Firefighters lock an extending lance by hand with this nut, often in gloves. It screws on a guide at the end of the lance's outer tube, whose front end is the datum. The guide's M25 × 1 thread runs from 8 to 20 mm ahead, with a 26 mm shoulder behind it at 6 mm. An 18 mm tube slides through the middle. Round it sits a cone collet whose front face is at 22 mm, followed by a PTFE ring, 18.2 × 21.9 mm and 1.5 mm thick. The nut must press ring and collet back.

Turned by hand with 2 N m, it should push with at least 600 N. One turn releases the tube, but the nut must have room to come forward four, and the next fitting stands 30 mm ahead. One is needed for each of 100 lances a year.

The nut is a threaded sleeve with an inward lip. The lip starts at 23.5 mm, right on the PTFE ring, and is 2.5 mm thick; its 18.4 mm eye clears the sliding tube. The nut ends at 26 mm, which leaves exactly the 4 mm that four turns need.

Its rear end is at 8 mm, 2 mm short of the shoulder, and its thread runs to 21.5 mm, 1.5 mm past the guide's, so it can follow by 1.5 mm as the collet wears. With friction of 0.12 in the thread and 0.08 on the PTFE, 2 N m gives roughly 2,000 / 2.65 = 750 N. Without the slippery ring, the lip would rub on the collet and tend to twist it.

Turning suits it: thread, lip and outside are all round, and the grip is knurled on the same machine. At 28 mm outside there is 1.5 mm of metal over the thread. 6061-T6 is light at the end of a long tube, and anodising resists grit.

CAD program (FreeCAD, mm):

```python
"""Outer lock nut."""

import FreeCAD as App
import Part
from FreeCAD import Vector

LEAD = 0.5  # chamfer on the outer rear edge
STAGE_D = (22, 18, 14)
GUIDE_OUT = 20
SLIDE_PLAY = 0.2
LOCK_THREAD = (8, GUIDE_OUT)
LOCK_PITCH = 1
COLLET_TO = 22
THRUST_T = 1.5
NUT_THREAD_TO = 21.5
NUT_TO = 26
NUT_FLANGE = COLLET_TO + THRUST_T


def spin(profile):
    """Revolves a half section of (radius, place along the axis)."""
    points = [Vector(r, 0, z) for r, z in profile]
    face = Part.Face(Part.makePolygon(points + points[:1]))
    return face.revolve(Vector(0, 0, 0), Vector(0, 0, 1), 360)


def lock_thread(k):
    return STAGE_D[k] + 3, LOCK_PITCH


def lock_nut_section(k):
    """It turns on a PTFE ring, not on the cone. With thread and cone greased, 2 N m hold the stage with 800 N; with the nozzle blocked the gas pushes with 380 N."""
    r, core, eye = lock_thread(k)[0] / 2 + 1.5, (lock_thread(k)[0] - LOCK_PITCH) / 2, STAGE_D[k + 1] / 2 + SLIDE_PLAY
    return [(core, LOCK_THREAD[0]), (r - LEAD, LOCK_THREAD[0]), (r, LOCK_THREAD[0] + LEAD), (r, NUT_FLANGE), (r - 1.5, NUT_TO), (eye, NUT_TO), (eye, NUT_FLANGE), (core, NUT_FLANGE)]


k = 0

nut = spin(lock_nut_section(k))
nut = nut.cut(Part.makeCylinder(lock_thread(k)[0] / 2, NUT_THREAD_TO - LOCK_THREAD[0], Vector(0, 0, LOCK_THREAD[0])))

result = nut
Part.show(result)
```
